Two exchangeable forks hang from this bar on a driverless forklift, 200 a year; depths are from its top edge and widths from the centreline. The forks have ISO 2328 class 2 hooks, 80 mm wide, for a 16 mm lip, which reach 13 mm down behind the bar and pull forward with up to 8.9 kN each, and they must lock at 130, 180 or 230 mm out by a 6 mm latch pin that drops 8 mm below the edge. Behind the bar is a frame plate whose top lies 23 mm down, and a load guard's feet, 300 to 370 mm out on each side, lie against the front with M12 bolts 335 mm out, 28 and 68 mm down.

The standard fixes the lip at 16 mm, so I use flat bar of that thickness, 100 mm high, in S355, and weld it to the frame plate. The top 23 mm stands free for the hooks. A hook's pull acts about 16.5 mm above the plate's edge: 8.9 kN x 16.5 mm = 147 N m, which over the hook's 80 mm width gives 43 MPa.

The latch gets notches 7 mm wide and 10 mm deep at the six fork places. They are milled open right across the bar's thickness. A blind hole would let the pin take the fork's forward pull; in an open notch the pin only stops side movement and the hook does the work.

The bar is sawn 736 mm long, so it backs the guard's feet almost to their ends. Their M12 threads go straight through the 16 mm.

The part in CadQuery (millimetres):

```python
"""Upper fork bar, drawn where it sits on the truck: x runs forward, y to the left from the centreline, z up from the floor. Its top edge is at z = 619 and its front at x = 105."""

import cadquery as cq

BAR_Z, BAR_LIP = (212, 619), 16  # ISO 2328 class 2 B: 407 over the bars, 16 lip
FORK_X = 105
FORK_Y = 230
NOTCH_PLACES, LATCH_NOTCH = (FORK_Y - 100, FORK_Y - 50, FORK_Y), (7, 10)  # open across the bar, so that no pull of the fork rests on its latch
BACKREST_Y = 380
SIDES = (-1, 1)  # right, left

BACKREST_BOLTS = [(side * (BACKREST_Y - 45), z) for side in SIDES for z in (BAR_Z[1] - 68, BAR_Z[1] - 28)]

bar = (
    cq.Workplane("YZ", origin=(FORK_X - BAR_LIP, 0, 0))
    .center(0, BAR_Z[1] - 50)
    .rect(2 * (BACKREST_Y - 12), 100)
    .extrude(BAR_LIP)
    .faces(">X")
    .workplane(origin=(0, 0, 0))
    .pushPoints(BACKREST_BOLTS)
    .hole(12)
    .pushPoints([(side * y, BAR_Z[1]) for side in SIDES for y in NOTCH_PLACES])
    .rect(LATCH_NOTCH[0], 2 * LATCH_NOTCH[1])
    .cutThruAll()
)

result = bar
```
